In a small power-off brake, springs push this moving plate against a friction disc, and an electromagnet pulls it back. Positions are from the shaft's axis.

- **Magnet side:** a centre pole 4.6 to 11.8 mm in diameter and an outer ring 18.2 to 25 mm, in one plane.
- **Springs:** three of 15.3 N, 2.5 mm across, at 10.8 mm radius and 90°, 210° and 330°. They push on the magnet side.
- **Disc side:** a friction band from 15.6 to 18.6 mm diameter.
- **Guides:** three fixed 2.48 mm sleeves at 10.8 mm radius and 30°, 150° and 270°. They must take 0.1 Nm with no more than 0.4° of play.
- **Travel:** 0.1 mm new, 0.2 mm worn.
- A 3.98 mm shaft turns in the middle; the housing's bore is 25.3 mm.
- The plate may be 3 mm thick.

The plate is part of the magnet's circuit, so it must be soft steel; DC01 can be blanked. Its thickness follows from the flux. The centre pole has 93 mm² of face, and the flux then spreads outward through a cylinder 11.8 mm across. At 2.6 mm thick that is π × 11.8 × 2.6 = 96 mm², so the plate doesn't choke the pole.

The outside is 24.4 mm. That covers the springs, which reach 12.05 mm from the axis, and clears the housing. The 5 mm bore clears the shaft by 0.5 mm a side.

Three notches open to the rim, 2.54 mm wide, ride on the sleeves. Their 0.06 mm of play at 10.8 mm radius is 0.32°. They end 9.5 mm from the axis, just outside the friction band. Each takes about 3 N.

The notches are broached for that fit. Both faces are ground, since the travel is only 0.1 mm, and nickel-plated against rust.

CAD program (OpenSCAD, mm):

```openscad
// Armature. Three broached notches ride on the guide sleeves and take the braking torque.

$fn = 96;

LEAD_IN = 0.3;
BRAKE_D = 25;
BRAKE_CIRCLE_R = 10.8;
SCREW_ANGLES = [30, 150, 270];
ARMATURE_T = 2.6;
ARMATURE_BORE = 5;
GUIDE_NOTCH = 2.54;

module guide_notch() {
    hull()
        for (x = [0, GUIDE_NOTCH])
            translate([BRAKE_CIRCLE_R + x, 0])
                circle(d = GUIDE_NOTCH);
}

module armature() {
    linear_extrude(height = ARMATURE_T)
        difference() {
            circle(r = BRAKE_D / 2 - LEAD_IN);
            circle(d = ARMATURE_BORE);
            for (a = SCREW_ANGLES)
                rotate(a)
                    guide_notch();
        }
}

armature();
```
